- Needed: 12,000 a year, for the corners of a small building-block car.
- Job: hold one end of a level end bar against an upright beam, so that the bar can be taken off.
- Datum: midway between the two pins, at half the block's thickness, X toward the bar, Y up, Z across the car.
- Upright beam: lies alongside, joined by two 4.8 mm pins along Z at X = 0, Y = ±4 mm.
- End bar: 7.8 mm high and 7.4 wide, centred on Y = 0. An upright cross axle goes through it at X = 8.
- Axle: 15.6 mm long, 4.8 across, arms 1.85 wide. It grips in the bar and should slide freely in this part. The grip comes from two sprung leaves at its middle, 4.98 across.
- Room along Z: one 8 mm beam layer.
- Load: a 1 kg car lifted by the middle of one bar, so 5 N at this end, up or down.

A bar held from one side only would twist on its axle, so the block reaches over and under it with two jaws. They leave a gap of 8.1 mm for the 7.8 mm bar. Each jaw is 3.65 mm thick, which keeps the whole block within two grid places of height.

The cross holes go right through, so another axle can push the fitted one out. They measure 4.9 mm across at the gap, 0.05 a side over the axle, and widen outward. That taper lets one slide from above and one from below core them. Flared mouths guide the axle in. Its sprung middle is up to 0.08 mm tight as it passes through a jaw, in or out, and the leaves give way there as they do in the bar. Once it is fitted, only its 4.8 mm ends lie in the jaws, and these are free.

If one jaw takes all 5 N, 4.3 mm from the body, it sees 5 x 4.3 / 17.3 = 1.2 MPa. ABS carries that easily and holds the size of the pin holes. The jaw tips are rounded about the axle's centre.

CAD program (build123d, mm):

```python
"""Cross block. Two pin holes, and two thin jaws with cross holes right through, which take the end bar between them."""

import math
from functools import cache
from build123d import *

PITCH = 8
DRAFT = 0.6
CHAMFER = 0.3
BEAM_W, BEAM_T = 7.4, 7.8
HOLE_D, SINK_D, SINK_H = 4.9, 6.1, 0.8
SOCKET_D, SOCKET_W = 4.9, 1.95  # a slip fit on the cross axle, 0.05 a side
LOW = (Align.CENTER, Align.CENTER, Align.MIN)


def lean(height):
    """What a drafted wall gives way over that height."""
    return height * math.tan(math.radians(DRAFT))


def cross(across, arm):
    with BuildSketch() as section:
        Rectangle(across + 1, arm)
        Rectangle(arm, across + 1)
        Circle(across / 2, mode=Mode.INTERSECT)
    return section.sketch


def hole_core(start, widens):
    """A bore from that height up to its counterbore."""
    seat, sink = BEAM_T / 2 - SINK_H, SINK_H + 0.5
    with BuildPart() as core:
        with BuildSketch(Plane.XZ):
            Polygon((0, start), (HOLE_D / 2, start), (HOLE_D / 2 + widens, seat), (SINK_D / 2, seat), (SINK_D / 2 + lean(sink), seat + sink), (0, seat + sink), align=None)
        revolve()
    return core.part


@cache
def pin_hole():
    """The room of a pin hole along z, with its two counterbores."""
    with BuildPart() as hole:
        add(hole_core(0, lean(BEAM_T / 2 - SINK_H)))
        mirror(about=Plane.XY)
    return hole.part


def jaw_hole(way):
    """The cross hole through one jaw of the cross block: it widens outward and has a flared mouth."""
    root = Plane(origin=(PITCH, 0, 0), x_dir=(1, 0, 0), z_dir=(0, way, 0))
    with BuildPart() as hole:
        extrude(root * cross(SOCKET_D - 2 * lean(PITCH / 2), SOCKET_W - 2 * lean(PITCH / 2)), PITCH + 1, taper=-DRAFT)
        with Locations(root.offset(PITCH / 2 + BEAM_W / 2 - CHAMFER)):
            Cone(SOCKET_D / 2 - 0.3, SOCKET_D / 2 + 0.5, 0.8, align=LOW)
    return hole.part


jaw = PITCH / 2 + BEAM_W / 2 - (PITCH / 2 + 0.05)
with BuildPart() as block:
    with BuildSketch():
        SlotCenterToCenter(PITCH, BEAM_W, rotation=90)
        with GridLocations(0, PITCH + 0.1 + jaw, 1, 2):
            Rectangle(2 * PITCH, jaw, align=(Align.MIN, Align.CENTER))
    extrude(amount=BEAM_T / 2, taper=DRAFT)
    mirror(about=Plane.XY)
    with BuildSketch(Plane.XZ):
        SlotCenterToCenter(2 * PITCH, BEAM_T)
    extrude(amount=PITCH, both=True, mode=Mode.INTERSECT)
    with GridLocations(0, PITCH, 1, 2):
        add(pin_hole(), mode=Mode.SUBTRACT)
    add([jaw_hole(1), jaw_hole(-1)], mode=Mode.SUBTRACT)

result = block.part
```
